A robot's head turns on a hollow servo that hangs in the top of the trunk. This part holds the servo on a shelf and limits its turn. Five a year.

Distances run down from the shoulder at the foot of the turning neck post (0):
- Post: a spigot 34 mm across reaches down to 8. A 3 mm stop pin, 26.7 from the axis, reaches down to 3. It must stop at 80° to each side. With the head straight ahead, it stands at the robot's right, midway between two of the shelf's holes.
- Servo: nose 36 mm across, ending at a shoulder at 13.5 with six M2.5 threads, 6 deep, on a 43 mm circle. Below that, the case is 52 mm across.
- Shelf: top at 32.5, hole 53 mm across, four holes for M3 from below on a 64 mm circle.
- The trunk's cover closes round the post with a 62 mm opening, 4 to 6.5 above 0. Inside, it leaves a radius of 35 at the part's top and 45 at the shelf.
- The servo can drive the pin against its stop with 8 N m.

Servo, post and shelf share one axis, so this is a turned piece of 6061-T6, with a groove and holes milled afterwards.

Its body is 59.4 mm across and stands clear inside the cover. Only the lowest 7 mm widen to a 72 mm flange, which holds the four M3 threads.

At the top, a ring 13 mm thick with a 36 mm bore centres the servo's nose. Screws from above, sunk in the ring, clamp 7 mm of it to the servo's shoulder; an M2.5 × 12 then has 5 mm of thread. Below the ring, the bore opens to 54.4 and clears the case.

The stop is an arc groove in the top face, 4 wide and 3 deep. Its ends meet the pin at ±80°. The pin presses there with 8 / 0.0267 = 300 N. The groove leaves 1 mm of wall outside it.

The part in CadQuery (millimetres):

```python
"""Neck housing, drawn upside down: z runs down from the seam, which is the shoulder of the post."""

import math
import cadquery as cq

NECK_Z = 570
NECK_YAW = 80
EDGE = 0.3
BAR_Z = (425, 492)
SHELF_T = 6
POST_SEAM = 39.5

# along z from the seam toward the servo: the plug's front, the output face
PLUG_D = 59.4
SEAM_GAP = 0.5
SERVO_OUT = 6.5
SERVO_NOSE, SERVO_FACE = 36, 7
SLEEVE_BORE = PLUG_D - 5
CASE_PCD = 43
CASE_CLEARANCE, CASE_HEAD = 2.9, 5.0
CASE_GRIP = 7

# a pin in the fork runs in an arc groove of the plug
PIN, GROOVE, GROOVE_R, MIDDLE = 3, 4, 26.7, -90
STOP_OUT = 3
NECK_FLANGE_D, NECK_FLANGE_T, NECK_PCD = 72, 7, 64


def polar(r, angle):
    return r * math.cos(math.radians(angle)), r * math.sin(math.radians(angle))


def groove_ends():
    """The angles of the centres of the groove's round ends, which the pin meets at the ends of the range."""
    play = (GROOVE - PIN) / 2
    short = math.degrees(math.acos((2 * GROOVE_R**2 - play**2) / (2 * GROOVE_R**2)))
    return [MIDDLE + s * (NECK_YAW - short) for s in (-1, 1)]


NECK_HOUSING_END = NECK_Z - POST_SEAM - BAR_Z[1] - SHELF_T
flange_z = NECK_HOUSING_END - NECK_FLANGE_T
ring_end = SERVO_OUT + SERVO_FACE
plug_r, flange_r = PLUG_D / 2, NECK_FLANGE_D / 2
nose_r, sleeve_r = SERVO_NOSE / 2, SLEEVE_BORE / 2

# a ring that carries the servo by its nose, and a sleeve round its case that takes the tilting moment
section = [
    (plug_r - EDGE, SEAM_GAP),
    (plug_r, SEAM_GAP + EDGE),
    (plug_r, flange_z),
    (flange_r - EDGE, flange_z),
    (flange_r, flange_z + EDGE),
    (flange_r, NECK_HOUSING_END - EDGE),
    (flange_r - EDGE, NECK_HOUSING_END),
    (sleeve_r + EDGE, NECK_HOUSING_END),
    (sleeve_r, NECK_HOUSING_END - EDGE),
    (sleeve_r, ring_end),
    (nose_r + EDGE, ring_end),
    (nose_r, ring_end - EDGE),
    (nose_r, SEAM_GAP + EDGE),
    (nose_r + EDGE, SEAM_GAP),
]
piece = cq.Workplane("XZ").polyline(section).close().revolve(360, (0, 0, 0), (0, 1, 0))

start, end = groove_ends()
half = GROOVE / 2
start_x, start_y = polar(GROOVE_R, start)
end_x, end_y = polar(GROOVE_R, end)
start_dx, start_dy = polar(half, start - 90)
end_dx, end_dy = polar(half, end + 90)
groove = (
    cq.Workplane("XY", origin=(0, 0, SEAM_GAP))
    .moveTo(*polar(GROOVE_R - half, start))
    .threePointArc(polar(GROOVE_R - half, MIDDLE), polar(GROOVE_R - half, end))
    .threePointArc((end_x + end_dx, end_y + end_dy), polar(GROOVE_R + half, end))
    .threePointArc(polar(GROOVE_R + half, MIDDLE), polar(GROOVE_R + half, start))
    .threePointArc((start_x + start_dx, start_y + start_dy), polar(GROOVE_R - half, start))
    .close()
    .extrude(STOP_OUT)
)
piece = piece.cut(groove)

# servo screws, with their heads sunk from the front
front = cq.Plane(origin=(0, 0, SEAM_GAP), xDir=(1, 0, 0), normal=(0, 0, -1))
piece = (
    piece.copyWorkplane(cq.Workplane(front))
    .polarArray(CASE_PCD / 2, 30, 360, 6)
    .cboreHole(CASE_CLEARANCE, CASE_HEAD, ring_end - CASE_GRIP - SEAM_GAP)
)

# tapped holes through the flange
piece = (
    piece.copyWorkplane(cq.Workplane("XY", origin=(0, 0, NECK_HOUSING_END)))
    .polarArray(NECK_PCD / 2, 45, 360, 4)
    .hole(3, NECK_FLANGE_T + 1)
)

result = piece
```
